Five control surfaces on a drone each have a servo sunk in a pocket in the skin. A cover closes the pocket and lets the servo's arm out. Datum: the middle of the arm, on the output's axis; x runs into the servo's case and y forwards.

- Pocket ledge: x from -9.5 to 53.5 mm, y from -31.5 to 16.5 mm. It lies 5.3 mm from the output's axis.
- Two 2.2 mm tapping screws at (-5.5, -25) and (48.5, 4).
- The arm is 1.5 mm thick and 12 mm long, and stands out through the cover. It swings up to 32° each way along y, and takes up to 7.5 mm each way where it passes the cover.
- Three pockets are of one hand and two of the other.
- Load: less than 1 N of air pressure. Outdoors, -10 to 45 °C.
- 100 a year.

Under 1 N of load, stiffness is enough, so a flat sheet will do. I cut it by laser from 1.5 mm phenolic laminate and paint it to match the skin.

Pockets of both hands would normally need two covers. I keep the plate plain, with through holes and no countersinks, so that it can be turned over. One outline then serves all five places.

It measures 62 × 47 mm with 2 mm corners, which leaves 0.5 mm all round in the pocket. The arm's slot is 22 × 5.5 mm. At full swing it leaves about 3.5 mm at each end and 2 mm beside the arm, so a slightly misplaced servo does not rub. The screw holes are 2.5 mm.

CAD program (FreeCAD, mm):

```python
"""Servo cover. x and y are measured from the servo's output; z = 0 is one face of the plate, not the output's axis."""

import FreeCAD as App
import Part
from FreeCAD import Vector

COVER, COVER_T = (-9, 53, -31, 16), 1.5  # from X to X and from Y to Y
COVER_SCREWS, COVER_SLOT = ((-5.5, -25), (48.5, 4)), (5.5, 22)
CLEAR = {2.2: 2.5, 3: 3.4, 4: 4.5, 5: 5.5}  # clearance holes


def holes(places, d):
    return [Part.makeCylinder(d / 2, COVER_T, Vector(x, y, 0)) for x, y in places]


def slot(width, length):
    r = width / 2
    y = length / 2 - r
    edges = [
        Part.LineSegment(Vector(r, -y, 0), Vector(r, y, 0)).toShape(),
        Part.Arc(Vector(r, y, 0), Vector(0, y + r, 0), Vector(-r, y, 0)).toShape(),
        Part.LineSegment(Vector(-r, y, 0), Vector(-r, -y, 0)).toShape(),
        Part.Arc(Vector(-r, -y, 0), Vector(0, -y - r, 0), Vector(r, -y, 0)).toShape(),
    ]
    return Part.Face(Part.Wire(edges)).extrude(Vector(0, 0, COVER_T))


plate = Part.makeBox(COVER[1] - COVER[0], COVER[3] - COVER[2], COVER_T, Vector(COVER[0], COVER[2], 0))
corners = [e for e in plate.Edges if e.BoundBox.ZLength > COVER_T / 2]
plate = plate.makeFillet(2, corners)
plate = plate.cut([slot(*COVER_SLOT)] + holes(COVER_SCREWS, CLEAR[2.2]))

result = plate
Part.show(result)
```
